We cut sealing film with a shear, and this is its fixed half. Datum: the fixed cutting edge, at the level of the moving blade's underside. u runs in the cutting direction, y across from the film's middle.

The moving blade is 98 mm wide with a slanted edge. At rest that edge lies from u = -9 to -4 and its back at u = -40. It travels 10 mm and must lie flat throughout, although nothing else supports it from below. Two spring plungers press it down at u = -14, y = ±46, with up to 18 N each.

The film is 0.05 mm thick and 78 mm wide, hangs down just before the edge and can shift 3 mm each way.

A guard with a flat top carries the part from u = 2 to 18. The head's walls are at y = ±50. Below u = -19, moving arms rise to 5.5 mm under the datum. Between them a roller, 80 mm long and lying from u = -40 to -16, rises to 1.3 mm under it.

Ethanol is used for cleaning. Make 80 a year.

The moving blade starts short of the fixed edge, so something must carry it there at the right level. I make the part U-shaped: a cutting edge between two rails 87 mm apart, each 5.5 mm wide and 32 mm long. The blade lies on the rails all the time. Edge and rails are one face, ground together, so they are level.

The 87 mm opening passes the film at full shift, 78 + 6 = 84 mm, with 1.5 mm to spare at each side. The roller, which rises into the opening, has 3.5 mm at each side, and no bar may join the rails' free ends above it.

The material is 420 stainless, which hardens and resists ethanol. The blank is laser-cut, countersunk for its screws while still soft, hardened, then ground on both faces and the edge.

Thickness is 2.8 mm. A plunger presses a rail 14 mm from its root: 18 x 14 / (5.5 x 2.8²/6) = 35 MPa, and the rail sags less than 0.01 mm there.

Three countersunk M3 screws hold it to the guard, 11.5 mm behind the edge. The blade comes at most 6 mm past the edge and does not reach them.

The model, in OpenSCAD:

```openscad
// Counter blade.

$fn = 96;

CLEAR = 3.4;  // M3
SINK = 6.3;  // M3, ISO 15065
BLADE_Y = 49;
ANVIL_X = [20, 70];
ANVIL_EDGE = 52;
ANVIL_T = 2.8;
RAIL_Y = 43.5;
ANVIL_HOLES = [for (y = [-32, 0, 32]) [63.5, y]];

eps = 0.01;

// Countersunk hole into a face at z = 0 that looks up.
module drill(d, depth, sink) {
    translate([0, 0, -depth])
        cylinder(d = d, h = depth + eps);
    // 90 degree countersink, run on past both ends at the same slope
    translate([0, 0, -(sink - d) / 2 - eps])
        cylinder(r1 = d / 2 - eps, r2 = sink / 2 + eps, h = (sink - d) / 2 + 2 * eps);
}

module anvil() {
    difference() {
        translate([ANVIL_X[0] - ANVIL_EDGE, -BLADE_Y, -ANVIL_T])
            cube([ANVIL_X[1] - ANVIL_X[0], 2 * BLADE_Y, ANVIL_T]);

        // opening between the rails
        translate([0, 0, -2 * ANVIL_T])
            linear_extrude(4 * ANVIL_T)
                offset(r = 1) offset(delta = -1)
                    translate([-ANVIL_EDGE, -RAIL_Y])
                        square([ANVIL_EDGE, 2 * RAIL_Y]);

        for (p = ANVIL_HOLES)
            translate([p[0] - ANVIL_EDGE, p[1], 0])
                drill(CLEAR, 2 * ANVIL_T, SINK);
    }
}

anvil();
```
